Each track of our robot is tensioned by sliding its rear wheel. The wheel's axle runs in two bearings, 40 x 52 x 7 mm with a snap ring, one on each side of a 32 mm wide sliding block ahead of it. Please design the piece that ties one bearing to the block; two of them face each other.

Measured from the wheel's axis, the block has M6 threads 94 mm forward and 2 up, and 79 forward and 33 up. It has a 5 mm dowel 67 forward and 1 down. Block and both pieces slide between track plates 42 mm apart. The belt's teeth pass 44 mm from the axis.

At worst the belt pulls the wheel forward with 900 N and the ground pushes it up with 300 N, shared by two pieces. Mud and water get in. We need 400 a year.

The plates leave (42 - 32) / 2 = 5 mm on each side, so this is a flat 5 mm plate, laser-cut from 6061-T6 and anodised against the wet.

The bearing seat and the dowel hole decide whether the wheel runs square. Both are finished in one set-up after cutting. The seat is 52 mm with a small lead-in at each face, and the snap ring stops on the plate's inner side. The two screw holes are plain 6.6 mm clearance, because the dowel sets the wheel's distance from the block.

Round the seat I leave a ring of 35 mm radius. That is 9 mm of metal outside the bearing, and still 9 mm short of the belt's teeth. From there the plate runs forward about 54 mm deep at the dowel. The upward 150 N on one piece, 67 mm from the dowel, makes 10 N m there: about 5 MPa beside the dowel's hole. The depth is for stiffness and to reach both screws.

CAD program (CadQuery, mm):

```python
"""Fork cheek, drawn flat: x runs to the rear and y up, with the wheel's axis at (398, 57)."""

import math
import cadquery as cq

DOWEL_FIT = 0.02
WHEEL_Z = 57
REAR_X = 398
PLATE_T = 5
WHEEL_BEARING = (40, 52, 7)  # 6808
FORK_X = (297, 342)
FORK_SCREWS = [(304, 59), (319, 90)]
FORK_FIX = (331, 56)
CLEAR = {3: 3.4, 4: 4.5, 5: 5.5, 6: 6.6, 8: 9}


def band(*wheels):
    """Arcs and straights of a taut band round wheels (x, y, r), anticlockwise."""
    pairs = list(zip(wheels, wheels[1:] + wheels[:1]))
    leave = [math.atan2(b[1] - a[1], b[0] - a[0]) - math.acos((a[2] - b[2]) / math.dist(a[:2], b[:2])) for a, b in pairs]
    rim = lambda w, t: (w[0] + w[2] * math.cos(t), w[1] + w[2] * math.sin(t))
    profile = cq.Workplane("XY").moveTo(*rim(wheels[0], leave[-1]))
    for k, (a, b) in enumerate(pairs):
        middle = leave[k - 1] + (leave[k] - leave[k - 1]) % math.tau / 2
        profile = profile.threePointArc(rim(a, middle), rim(a, leave[k])).lineTo(*rim(b, leave[k]))
    return profile.close()


relief = (
    cq.Workplane("XY")
    .polyline([(FORK_X[0], 45), (FORK_X[0], 10), (REAR_X - 20, 10), (REAR_X - 42, 45)])
    .close()
    .extrude(PLATE_T)
    .edges("|Z")
    .edges(cq.selectors.NearestToPointSelector((REAR_X - 42, 45, PLATE_T / 2)))
    .fillet(8)
)

plate = (
    band((FORK_X[0] + 4, 98, 4), (FORK_X[0] + 4, 49, 4), (REAR_X, WHEEL_Z, 35))
    .extrude(PLATE_T)
    .cut(relief)
)

plate = (
    plate.faces(">Z").workplane(origin=(0, 0, PLATE_T))
    .pushPoints(FORK_SCREWS)
    .hole(CLEAR[6])
    .faces(">Z").workplane(origin=(0, 0, PLATE_T))
    .pushPoints([FORK_FIX])
    .hole(5 + DOWEL_FIT)
    .faces(">Z").workplane(origin=(0, 0, PLATE_T))
    .pushPoints([(REAR_X, WHEEL_Z)])
    .hole(WHEEL_BEARING[1])
)

# H7 bore with a lead-in at each face
result = (
    plate.edges("%CIRCLE")
    .filter(lambda e: abs(e.radius() - WHEEL_BEARING[1] / 2) < 0.01)
    .chamfer(0.3)
)
```
